Sloped cover at a factory vehicle's nose, carrying its operator devices; 40 a year.

Vehicle centre x 0, nose y 0, ground z 0; s runs up the slope from the nose edge.

- Cheeks at x ±298 follow its profile: upright from z 139.5 to 210, 36° to z 360, level to y 255.
- Two M5 threads under the level part: x ±225, y 238.
- Scanner: gap 120 wide, up to s 73, open below.
- Button plate 206 x 198 at (−189, 135): M4 at ±94, ±90; devices fill 120 x 125 behind.
- Screen cut-out 192 x 138 at (53, 156).
- Light (243, 120): M4 at s ±58.
- Nameplate (127, 31): M3 at ±39, ±21.
- Hinges (−47 and 153, 245.5): M3 at ±9.
- Hub behind (−71, 150): M3 at s ±55.
- Upright: sounder (−188, z 174), M4 at ±25; M12 switches (±100, z 160).

One sheet can follow the whole profile, so I laser cut every opening flat and fold it twice. It is 2 mm DC01, 596 mm wide, with 2 mm inside radii. The cheeks are welded to its ends, and the whole is powder coated.

The scanner's gap runs through the full height of the upright, which leaves two separate front panels. The cheeks and the slope above hold them.

Behind the button plate the opening is 166 x 158 mm. That clears the devices and leaves a 20 mm border for the plate to lie on.

Button plate, nameplate and hinges are screwed from the front, so their holes take clinch nuts: four M4 and eight M3. The hub hangs on two pressed studs, whose heads are flush under the paint. Light and sounder are screwed from behind, and each has a 12 mm hole for its lead. Two 5.5 mm holes in the level part fix the console to the vehicle.

The part in CadQuery (millimetres):

```python
"""Console."""

from math import cos, radians, sin, tan
import cadquery as cq

CLEAR = {3: 3.4, 4: 4.5, 5: 5.5, 6: 6.6, 8: 9, 10: 11}
CLINCH = {3: (4.2, 6.3, 1.5), 4: (5.4, 7.9, 2), 5: (6.4, 8.7, 2), 6: (8.7, 11, 4)}  # self-clinching nuts: hole, body, height


def pairs(x, *ys):
    """Points left and right of the middle."""
    return [(side * x, y) for y in ys for side in (-1, 1)]


def about(centre, points):
    return [(centre[0] + u, centre[1] + v) for u, v in points]


HALF_W = 300
SEAM_Z, NOSE_Z, DECK_Z, SLOPE = 139, 210, 360, 36
SKIN = 2
SEAM = 1
RUN = (DECK_Z - NOSE_Z) / tan(radians(SLOPE))
CONSOLE_L = 255
CONSOLE_W = HALF_W - SKIN
CONSOLE_SCREWS = pairs(225, 238)
ON_SLOPE = cq.Plane(origin=(0, 0, NOSE_Z), xDir=(1, 0, 0), normal=(0, -sin(radians(SLOPE)), cos(radians(SLOPE))))
NOTCH_W, NOTCH_S = 120, 73
PANEL_AT, PANEL_W, PANEL_H = (-189, 135), 206, 198
PANEL_SCREWS = pairs(94, -90, 90)
SCREEN_AT = (53, 156)
SCREEN_CUT = (192, 138)  # standard cut-out of a 7-inch panel
HINGE_X = 100
HINGE_S = 238
HINGE_SCREWS = pairs(9, 7.5)
NAMEPLATE_AT = (127, 31)
NAMEPLATE_SCREWS = pairs(39, -21, 21)
LIGHT_AT = (243, 120)
LIGHT_SCREWS = [(0, -58), (0, 58)]
SOUNDER_AT = (-188, 174)
SOUNDER_SCREWS = pairs(25, 0)
LEAD_HOLE = 12
HUB_AT = (-71, 150)
HUB_STUDS = [(0, -55), (0, 55)]
WHISKER_X = 100
WHISKER_Z = 160


def bore(d, points, plane):
    """Holes through the skin that lies under the plane."""
    return cq.Workplane(plane).pushPoints(points).circle(d / 2).extrude(-SKIN)


def console_line():
    return [(CONSOLE_L, DECK_Z), (RUN, DECK_Z), (0, NOSE_Z), (0, SEAM_Z + SEAM / 2)]


def console_inside():
    """The inner face of the sheet, from the seam back to the deck."""
    return [
        (SKIN, SEAM_Z + SEAM / 2),
        (SKIN, NOSE_Z - SKIN * tan(radians(90 - SLOPE) / 2)),
        (RUN + SKIN * tan(radians(SLOPE) / 2), DECK_Z - SKIN),
        (CONSOLE_L, DECK_Z - SKIN),
    ]


def console_nuts():
    hinges = [p for side in (-1, 1) for p in about((SCREEN_AT[0] + side * HINGE_X, HINGE_S), HINGE_SCREWS)]
    return {4: about(PANEL_AT, PANEL_SCREWS), 3: about(NAMEPLATE_AT, NAMEPLATE_SCREWS) + hinges}


# folded sheet
part = cq.Workplane("YZ").polyline(console_line() + console_inside()).close().extrude(CONSOLE_W, both=True)
for corners, radius in ((console_line()[1:3], 2 * SKIN), (console_inside()[1:3], SKIN)):
    for y, z in corners:
        part = part.edges(cq.selectors.NearestToPointSelector((0, y, z))).fillet(radius)

# notch and windows
panel = cq.Sketch().rect(PANEL_W - 40, PANEL_H - 40).vertices().fillet(5)
part = (
    part.cut(
        cq.Workplane(ON_SLOPE)
        .center(0, (NOTCH_S - 100) / 2)
        .rect(NOTCH_W, NOTCH_S + 100)
        .extrude(-2 * SKIN)
    )
    .cut(cq.Workplane(ON_SLOPE).center(*PANEL_AT).placeSketch(panel).extrude(-2 * SKIN))
    .cut(cq.Workplane(ON_SLOPE).center(*SCREEN_AT).rect(*SCREEN_CUT).extrude(-2 * SKIN))
    .cut(
        cq.Workplane("XY")
        .box(NOTCH_W, 11, NOSE_Z + 10 - SEAM_Z, centered=(True, False, False))
        .translate((0, -1, SEAM_Z))
    )
)

# holes
for m, points in console_nuts().items():
    part = part.cut(bore(CLINCH[m][0], points, ON_SLOPE))
for d, points in ((CLEAR[4], about(LIGHT_AT, LIGHT_SCREWS)), (LEAD_HOLE, [LIGHT_AT]), (3, about(HUB_AT, HUB_STUDS))):
    part = part.cut(bore(d, points, ON_SLOPE))
for d, points in ((CLEAR[4], about(SOUNDER_AT, SOUNDER_SCREWS)), (LEAD_HOLE, [SOUNDER_AT]), (12.2, pairs(WHISKER_X, WHISKER_Z))):
    part = part.cut(bore(d, points, "XZ"))
part = part.cut(bore(CLEAR[5], CONSOLE_SCREWS, cq.Plane.XY(origin=(0, 0, DECK_Z))))

result = part
```
